The front wheel of a mower's track is a steel plate that turns on a fixed axle. This part joins the plate to its bearings. Datum: the plate's middle plane.

- Plate: 20 mm thick, with a 60.4 mm hole. It must run square and true to the bearings.
- Two sealed 6204 bearings (20 × 47 × 14 mm) sit against axle shoulders at ±17 mm. The axle is 25 mm thick between them.
- The fork's cheeks stand at ±34 mm.
- Radial load up to 4.3 kN, when the mower reverses at full pull.
- Outdoors, in mud and water.
- Yearly need: 400.

The plate is steel and has to become one piece with the hub, so the hub is S235, which welds well, turned from bar.

The bearings' outer faces lie at ±31 mm, so the hub is 62 mm long and clears the fork by 3 mm on each side. Its 60 mm outside enters the plate's hole. A collar, 68 mm in diameter and 6 wide, stops the plate exactly on the middle plane and holds it square for welding.

Welding pulls a bore out of round, so both seats are bored afterwards: 46.98 mm, a light press fit, 14 deep. The 40 mm bore between them leaves a 3.5 mm shoulder for each outer ring. Over the bearings 6.5 mm of wall remains. Half the load on each bearing, 24 mm from the middle, bends the hub with 52 N m, or 3 MPa.

The part in FreeCAD (millimetres):

```python
"""Idler hub."""

import FreeCAD as App
import Part
from FreeCAD import Vector

WHEEL_T = 20
BEARING = (20, 28.6, 47, 14)
WHEEL_BORE = 40
TIGHT_IN_STEEL = 0.02
HUB_D = 60
IDLER_HUB_W = 62
HUB_COLLAR = (68, 6)


def turned(*profile):
    """The half section (radius, z) of a round piece."""
    points = [Vector(r, 0, z) for r, z in profile]
    return Part.Face(Part.makePolygon(points + points[:1]))


def wheel_bore(width, bearing, through, tight):
    """The inner side of a wheel's half section: a bearing seat at each end."""
    seat, half = (bearing[2] - tight) / 2, width / 2
    upper = [(seat + 0.6, half), (seat, half - 0.6), (seat, half - bearing[3]), (through / 2, half - bearing[3])]
    return upper + [(r, -z) for r, z in upper[::-1]]


def hub_rim(low, high):
    """The outer side of a hub's half section, with a collar that the wheel plate lies against."""
    r, collar, face = HUB_D / 2, HUB_COLLAR[0] / 2, -WHEEL_T / 2
    return [(r - 1, low), (r, low + 1), (r, face - HUB_COLLAR[1]), (collar, face - HUB_COLLAR[1]), (collar, face), (r, face), (r, high - 1), (r - 1, high)]


section = turned(*hub_rim(-IDLER_HUB_W / 2, IDLER_HUB_W / 2), *wheel_bore(IDLER_HUB_W, BEARING, WHEEL_BORE, TIGHT_IN_STEEL))
hub = section.revolve(Vector(0, 0, 0), Vector(0, 0, 1), 360)

result = hub
Part.show(result)
```
